Close the rear of an 80 mm square servo motor over its encoder, to IP55, at up to 95 °C. Datum: the joint face, on the axis; Y is the top.

- Pilot 71.7 mm across, 4 mm high, with a 2 mm O-ring at its root in a groove 69.1 mm across.
- Bolt heads, 7.6 mm across and 2.2 mm high, stand on the joint face at (36, 20.5) and every quarter turn.
- M3 threads for fixing, at (36, -20.5) and every quarter turn, start 3 mm below the joint and are 7 mm deep.
- The encoder, its mounting and its wires fill a 68 mm circle, 31 mm high.
- Flange screws with 10 mm heads are fitted past the corners at (±31.8, ±31.8).
- Top, 6.5 mm from the joint: a lead whose 6.2 x 4.1 mm plug must pass but whose 6 mm jacket must not; its outlet has two M2 screws at ±11.5 mm.

Overall height: 50 mm at most. 50,000 a year.

A moulding in flame-retardant PBT-GF30 gives the pockets and seal bore in one shot and stands the heat. It is 35 mm high with a 2.5 mm back, which leaves 1.5 mm over the encoder.

The mouth is 72.1 mm across, so the cord is squeezed from 2 to 1.5 mm when centred; a 0.55 mm chamfer leads it in. Notches with a 10 mm cove clear the flange screws' heads by 1.2 mm. Slots 2.6 mm high in the rim clear the bolt heads and stay outside the seal.

The fixing screws sit in pockets 9 mm deep. An M3 x 35 then passes 26 mm of cover and 3 mm of bracket, and holds in 6 mm of thread. The lobes are cored to avoid thick plastic.

One slide forms a level pad on top, a 7 x 5 mm lead hole, and two blind holes for M2 inserts, so the screws open no leak.

The part in CadQuery (millimetres):

```python
"""Encoder cover."""

import math
import cadquery as cq

SIZE, LENGTH = 80, 145
FLAT = 24.5  # half the width of a side, between the corner notches
COVE_R, EDGE_R = 10, 1.5
COVER_AT = 110
LOBE = (36, 20.5)  # a screw's place in the lobe beside a notch
MOULD_DRAFT = 0.5
CLEARANCE = {2: 2.4, 2.5: 2.9, 3: 3.4, 4: 4.5}
RIM_D = 72
COVER_L = LENGTH - COVER_AT
COVER_WALL, COVER_EDGE_R = 2.5, 1.2
POCKET_R, POCKET_DEPTH = 4, 9  # seats of the cover screws
RELIEF_D, RELIEF_FROM, RELIEF_H = 75, 14, 2.6  # slots over the tie bolts' heads
CORE_HEAD, CORE_TAIL, CORE_SHORT = 2.3, (37.4, 10, 0.9), (37, 16, 1.3)  # coring of the lobes: radius; x, y, radius
SEAL_LEAD_IN = 0.55
INSERT_D = 3
INSERT_HOLE = 4
LEAD_HOLE = (7, 5)  # passes the lead's inner plug, 6.2 x 4.1, and stops its jacket
SIGNAL_OUTLET = (29, 12, 10)
SIGNAL_AT = 116.5
SIGNAL_SCREW = 11.5


def pinwheel(x, y):
    """Four places, a quarter turn apart."""
    return [(x, y), (-y, x), (-x, -y), (y, -x)]


def lean(height, draft):
    return height * math.tan(math.radians(draft))


COVER_SCREWS = pinwheel(LOBE[0], -LOBE[1])


def turned(points):
    """Revolves a section of (radius, z) about Z."""
    return cq.Workplane("XZ").polyline(points).close().revolve(360, (0, 0, 0), (0, 1, 0))


def body_outline():
    """The notched square. The stator's barrel bulges into each notch; the cover has a cove there."""
    return (
        cq.Sketch()
        .rect(SIZE, 2 * FLAT)
        .rect(2 * FLAT, SIZE)
        .clean()
        .vertices("not(<X or >X or <Y or >Y)")
        .fillet(COVE_R)
        .reset()
        .vertices("<X or >X or <Y or >Y")
        .fillet(EDGE_R)
        .reset()
    )


def cover_skin():
    """The cover's outside, with the screw pockets at the back and a level pad for the outlet."""
    skin = (
        cq.Workplane("XY")
        .placeSketch(body_outline())
        .extrude(COVER_L, taper=MOULD_DRAFT)
        .faces(">Z")
        .edges()
        .fillet(COVER_EDGE_R)
    )
    pad = (
        cq.Workplane("XY")
        .box(SIGNAL_OUTLET[0], 1, SIGNAL_AT - COVER_AT + SIGNAL_OUTLET[1] / 2, centered=(True, False, False))
        .translate((0, SIZE / 2 - 1, 0))
    )
    seats = (
        cq.Sketch()
        .push(pinwheel(LOBE[0] + POCKET_R / 2, -LOBE[1] - POCKET_R / 2))
        .rect(3 * POCKET_R, 3 * POCKET_R)
        .reset()
        .vertices()
        .fillet(POCKET_R)
        .reset()
    )
    pockets = (
        cq.Workplane("XY", origin=(0, 0, COVER_L - POCKET_DEPTH))
        .placeSketch(seats)
        .extrude(POCKET_DEPTH, taper=-MOULD_DRAFT)
    )
    return skin.union(pad).cut(pockets)


def lobe_core(tail, depth):
    """A drop-shaped core in the lobe at LOBE."""
    way = math.atan2(LOBE[1] - tail[1], LOBE[0] - tail[0])
    turn = math.acos((tail[2] - CORE_HEAD) / math.dist(LOBE, tail[:2]))

    def head(angle):
        return LOBE[0] + CORE_HEAD * math.cos(angle), LOBE[1] + CORE_HEAD * math.sin(angle)

    def end(angle):
        return tail[0] + tail[2] * math.cos(angle), tail[1] + tail[2] * math.sin(angle)

    return (
        cq.Workplane("XY")
        .moveTo(*head(way - turn))
        .threePointArc(head(way), head(way + turn))
        .lineTo(*end(way + turn))
        .threePointArc(end(way + math.pi), end(way - turn))
        .close()
        .extrude(depth, taper=MOULD_DRAFT)
    )


def outlet_holes():
    """The holes in the cover's top, for the encoder's wires and the outlet's inserts, which stay blind."""
    r = (INSERT_D - 0.1) / 2
    top = cq.Workplane("XZ", origin=(0, SIZE / 2, SIGNAL_AT - COVER_AT))
    lead = top.placeSketch(cq.Sketch().rect(*LEAD_HOLE).vertices().fillet(0.8).reset()).extrude(5, taper=MOULD_DRAFT)
    inserts = (
        cq.Workplane("XZ", origin=(0, SIZE / 2, SIGNAL_AT - COVER_AT))
        .pushPoints([(side * SIGNAL_SCREW, 0) for side in (-1, 1)])
        .circle(r + lean(INSERT_HOLE, MOULD_DRAFT))
        .extrude(INSERT_HOLE, taper=MOULD_DRAFT)
    )
    return lead.union(inserts)


depth, mouth = COVER_L - COVER_WALL, RIM_D / 2 + 0.05
floor = mouth - lean(depth, 1.5 * MOULD_DRAFT)
cover = cover_skin().cut(
    turned([(0, 0), (mouth + SEAL_LEAD_IN, 0), (mouth, SEAL_LEAD_IN), (floor, depth - 1), (floor - 1, depth), (0, depth)])
)

relief = (
    cq.Workplane("XY")
    .box(SIZE / 2 + 1, FLAT - RELIEF_FROM + 1.2, RELIEF_H, centered=False)
    .translate((0, RELIEF_FROM, 0))
    .cut(cq.Workplane("XY").circle(RELIEF_D / 2).extrude(RELIEF_H))
)
for turn in range(0, 360, 90):
    tail = CORE_SHORT if turn == 90 else CORE_TAIL
    for tool in (lobe_core(tail, depth), lobe_core(tail, depth - POCKET_DEPTH).mirror("XZ"), relief):
        cover = cover.cut(tool.rotate((0, 0, 0), (0, 0, 1), turn))

cover = cover.cut(cq.Workplane("XY").pushPoints(COVER_SCREWS).circle(CLEARANCE[3] / 2).extrude(COVER_L))
cover = cover.cut(outlet_holes())

result = cover
```
